Where a raised floor is cut away for a cabinet plinth, the cut edge of the tile needs a support that hangs on the plinth's end rail.

Positions are from the middle of the rail's outer face at finished floor level: x along the rail, z up.

- Tiles are 30 to 40 mm thick, and their tops must lie at z 0.
- Two M6 flange bolts stand at x ±182, z -55. They are slackened for adjustment but not removed. At 30 and at 40 mm the support must hang on them without relying on friction.
- The rail's face is flat from z -32 to -68.
- The plinth's legs stand proud of the rail and leave 404 mm between them, centred.
- A cabinet's castor on the tile's edge loads the support with 2.45 kN.
- The room is dry, and 3,000 are needed each year.

The support has to set itself at two heights on bolts that never come out, so the slots do the work. It is an angle of 3 mm galvanised S350GD+Z275 (listed as DX51D), punched and folded once, with a 38 mm shelf and a 40 mm web.

Each bolt has an upright slot, 24 x 7 mm. Hanging on its upper end puts the shelf at z -40. A branch rises at 30 degrees from each slot. With the ledge pushed 5.5 mm sideways, the bolt sits in the branch's end and the shelf is at z -30. Weight keeps it there, since it must lift to come out. The 392 mm length leaves 6 mm at each end for that push.

The slots start 12 mm below the top, two thicknesses clear of the bend. A castor at mid-shelf, midway between the bolts, pulls each with 2,450 x 19 / 13 / 2 = 1.8 kN; in line with one bolt, it puts up to twice that on it. The web will yield locally at the slots, so the lasting sag needs a load test. Between the two heights only bolt friction holds the ledge.

The model, in CadQuery:

```python
"""Tile ledge. The slotted web hangs from z = 0, and the ledge points to -y.

Here z = 0 is the shelf's top, which in use lies 30 to 40 mm below finished floor level.
"""

from math import cos, radians, sin
import cadquery as cq

TIP = 2  # chamfer on the shelf's free corners
LEG_T = 3  # sheet thickness of the plinth's legs, which the ledge shares
LEDGE_T, LEDGE_H = LEG_T, 40  # set by a castor of the loaded cabinet on the tile
LEDGE_W, LEDGE_BOLTS = 38, 364
LEDGE_L = 392
THIN_TILE, THICK_TILE = 30, 40  # floor tiles whose tops the ledge holds at finished floor level
SLOT_L, SLOT_TOP = 24, 4 * LEDGE_T
HOOK_L, HOOK_AT, HOOK_RISE = 13, 5.5, 30  # for a thin tile the ledge hangs in a branch of each slot
BOLT_HOLE = 7
HOOK_WAY = cq.Vector(-cos(radians(HOOK_RISE)), sin(radians(HOOK_RISE)))
HOOK = cq.Vector(-HOOK_AT, THIN_TILE - THICK_TILE - SLOT_TOP - BOLT_HOLE / 2) - HOOK_WAY * ((HOOK_L - BOLT_HOLE) / 2)
LEDGE_SLOTS = [slot for x in (-LEDGE_BOLTS / 2, LEDGE_BOLTS / 2)
               for slot in ((x, -SLOT_TOP - SLOT_L / 2, SLOT_L, 90), (x + HOOK.x, HOOK.y, HOOK_L, 180 - HOOK_RISE))]


def angle_section(a, b, t):
    """A strip folded once, with its outer corner at the origin."""
    return (
        cq.Sketch()
        .polygon([(0, 0), (a, 0), (a, t), (t, t), (t, b), (0, b), (0, 0)])
        .vertices(cq.selectors.NearestToPointSelector((t, t, 0)))
        .fillet(t)
        .reset()
        .vertices(cq.selectors.NearestToPointSelector((0, 0, 0)))
        .fillet(2 * t)
        .reset()
    )


ledge = (
    cq.Workplane("YZ")
    .placeSketch(angle_section(LEDGE_W, LEDGE_H, LEDGE_T).moved(cq.Location((0, 0, 0), (0, 0, 1), 180)))
    .extrude(LEDGE_L / 2, both=True)
    .edges("|Z")
    .edges("<Y")
    .chamfer(TIP)
)
for x, z, length, angle in LEDGE_SLOTS:
    ledge = ledge.cut(
        cq.Workplane("XZ").center(x, z).slot2D(length, BOLT_HOLE, angle).extrude(LEDGE_T)
    )

result = ledge
```
